On a hand-fed tool grinder, abrasive dust must be kept out of the gap between the sliding table and the saddle below it, where two 470 mm profile rails run; this part closes that gap along one long side. The table is 130 x 550 mm, strokes 270 mm lengthwise with the part on its vertical side face, and its underside is the datum: the saddle's flat top lies 28 mm below it, and stop dogs bear on the face from 9 mm above it, standing 6 mm clear of the face lower down. Hands pass along it all day, and 600 are needed a year, two for each machine.

The gap is 28 mm, so the strip hangs 26 mm below the table and runs 2 mm over the saddle. Its top edge stops 8.5 mm up the table's face, 0.5 mm short of the dogs. It is as long as the table, so the rails stay covered along their whole length.

It is laser-cut from 1.9 mm stainless sheet: a flat strip needs no press tool at 600 a year, and there is no paint for grit to wear off. Six M3 countersunk screws, 91 mm apart, hold it. Their 90 degree seats open from 3.4 to 6.72 mm and are (6.72 - 3.4) / 2 = 1.66 mm deep, which leaves 0.24 mm of sheet. In 1.5 mm sheet they would run right through. With the heads flush, 4.1 mm remains to the dogs. The edges of its outline have a 0.3 mm chamfer, because hands meet them.

CAD program (CadQuery, mm):

```python
"""Skirt. z = 0 is its row of screws."""

import cadquery as cq

FINE_BREAK = 0.3
CLEARANCE = {2.5: 2.9, 3: 3.4, 4: 4.5, 5: 5.5, 6: 6.6, 8: 9, 10: 11, 12: 13}
SHEET = 1.9
TABLE_L = 550
SKIRT_Z, SKIRT_SCREW_Z, SKIRT_CORNER = (142, 176.5), 171.5, 1.5
SKIRT_SCREW = 3
SKIRT_SINK = 6.72
SKIRT_HOLES = [91 * (k - 2.5) for k in range(6)]


def mid(span):
    return (span[0] + span[1]) / 2


def length(span):
    return span[1] - span[0]


skirt = (
    cq.Workplane("YZ")
    .center(0, mid(SKIRT_Z) - SKIRT_SCREW_Z)
    .rect(TABLE_L, length(SKIRT_Z))
    .extrude(SHEET)
    .edges("|X")
    .fillet(SKIRT_CORNER)
    .faces("<X or >X")
    .edges()
    .chamfer(FINE_BREAK)
)
skirt = (
    skirt.copyWorkplane(cq.Workplane("YZ", origin=(SHEET, 0, 0)))
    .pushPoints([(y, 0) for y in SKIRT_HOLES])
    .cskHole(CLEARANCE[SKIRT_SCREW], SKIRT_SINK, 90)
)

result = skirt
```
